- Pushes a diesel pump's rack to stop; moves 12 mm with a solenoid plunger.
- Datum: floor of the plunger's 8 mm pocket. From there a 4.5 mm hole runs 12.5 mm forward, with a 5.6 mm countersink at the pocket.
- The pin goes in from the pocket side. A 7.4 mm spring then pushes on it from behind with 9.9 to 15.5 N.
- Ahead of the plunger: a rubber buffer with a 3.7 mm hole, then a steel washer with a 5 mm hole.
- A rubber lip, 3.7 mm free, wipes the pin from 17 to 30 mm during the stroke.
- Tip at 33.2 mm.
- A thumb may push the tip back with 50 N.
- Oil mist, -30 to 100 °C, 20,000 cycles.
- 50,000 a year.

A rubber lip lasts only on a hard, smooth, rust-free surface, so the pin is 420 stainless, headed from wire, hardened and ground.

The head, 7.6 mm across and 1.5 mm thick, gives the spring a seat and passes its push straight to the plunger. The press fit is there for pushes the other way, such as the 50 N thumb. The seat is 4.525 mm in a 4.5 mm hole, 11 mm long; 5 MPa of contact pressure would already hold about 70 N.

The rest of the stem is 4 mm. It passes through the 4.5 mm hole without touching, so pressing in does not score the sealing surface. The step down is a 1 mm taper that ends inside the plunger. A 0.5 mm chamfer brings the tip to 3 mm, small enough to enter buffer and lip without cutting them. The fillet under the head is also 0.5 mm and lies in the countersink.

CAD program (FreeCAD, mm):

```python
"""Pin. Pressed in from the spring's pocket; the spring bears on its head."""

import FreeCAD as App
import Part
from FreeCAD import Vector

PIN_GRIP = 0.025
NOSE_L = 16.5
TIP_T = 1.5
SEAL_H = 3
WASHER_T = 1.2
BUFFER_T = 1
PIN_D, PIN_OUT, PIN_EDGE = 4, 14, 0.5
PIN_SEAT = 4.5
PIN_SEAT_L = 11
PIN_HEAD_D = 7.6
PIN_HEAD_T = 1.5
PLUNGER_L = 35
POCKET_L = 22.5
SEAL_Z = NOSE_L - TIP_T - SEAL_H
WASHER_Z = SEAL_Z - WASHER_T
PLUNGER_Z = WASHER_Z - BUFFER_T - PLUNGER_L
PIN_Z = PLUNGER_Z + POCKET_L
PIN_L = NOSE_L + PIN_OUT - PIN_Z


def half_section(points):
    """Half of a round piece's section, as (radius, z)."""
    corners = [Vector(r, 0, z) for r, z in points]
    return Part.Face(Part.makePolygon(corners + corners[:1]))


seat = (PIN_SEAT + PIN_GRIP) / 2
pin = half_section([
    (0, -PIN_HEAD_T), (PIN_HEAD_D / 2, -PIN_HEAD_T), (PIN_HEAD_D / 2, 0), (seat, 0), (seat, PIN_SEAT_L),
    (PIN_D / 2, PIN_SEAT_L + 2 * PIN_EDGE), (PIN_D / 2, PIN_L - PIN_EDGE), (PIN_D / 2 - PIN_EDGE, PIN_L), (0, PIN_L),
]).revolve(Vector(0, 0, 0), Vector(0, 0, 1), 360)

# Fillet between the seat and the head
neck = [
    e for e in pin.Edges
    if isinstance(e.Curve, Part.Circle) and abs(e.Curve.Radius - seat) < 1e-6 and abs(e.Curve.Center.z) < 1e-6
]
pin = pin.makeFillet(PIN_EDGE, neck)

result = pin
Part.show(result)
```
